To open a snap hook, the user pulls its locking bolt back by this part, with a gloved finger or a lanyard clipped to it.

- It hangs in a 3.3 mm hole through a flat eye 4 mm thick, with at most 1.35 mm of metal round the hole. The eye is already fixed to the hook when this part goes on.
- It must swing freely in the hole and not come off by itself.
- Normal pull is 21 N; allow for 100 N.
- A fingertip must fit: at least 20 mm clear inside.
- It is exposed to salt water and knocks.
- 2,000 a year.

Because the eye is already in place, the ring has to be closed through it. It is one turn of soft 316 wire, closed with pliers and welded shut, with the weld dressed smooth, so it cannot come off by itself.

The wire is 2.8 mm thick, and the ring 27.6 mm outside and 22 mm inside. Through the 4 mm eye the curved wire takes up 3 mm of the 3.3 mm hole, so it swings freely. The eye's rim takes up 1.35 mm of the inside, which leaves a fingertip just over 20 mm.

A split ring would go on without welding or tools, but for its two turns to swing freely in the hole, its wire could be only about 1.4 mm thick. Beside the wire's ends only one strand carries. With the eye there, half the pull runs down each side of the ring and the loose ends take none. At 100 N each side of a split ring 25 mm outside would bend with 50 × 11.8 = 590 N mm, or about 2190 MPa on 0.27 mm³. Hard-drawn 301 spring wire of this size has a strength of about 1800 MPa, so such a ring would bear the normal 21 N, at 460 MPa, but be pulled open at 100 N. In salt water 301 also pits, first between the close turns.

Being closed, the welded ring bends at 100 N with 100 × 12.4/π = 395 N mm, or about 183 MPa on 2.16 mm³, and soft 316 yields at about 205 MPa. 316 also stands salt water better.

The ring is coiled, cut and tumbled before it goes on. It is welded opposite the eye, to keep heat and acid off the hook. Once it is welded and dressed, the weld is pickled and passivated, since its heat tint would let it rust in salt water.

The model, in OpenSCAD, has the ring welded and dressed:

```openscad
// Ring. One closed turn about z, of soft 316 wire. Its weld is on +x.

$fn = 96;

ring_d = 27.6;
ring_wire = 2.8;
ring_r = (ring_d - ring_wire) / 2;

// Closed through the eye, welded and dressed to the wire's thickness
module ring() {
    rotate_extrude()
        translate([ring_r, 0])
            circle(d = ring_wire);
}

ring();
```
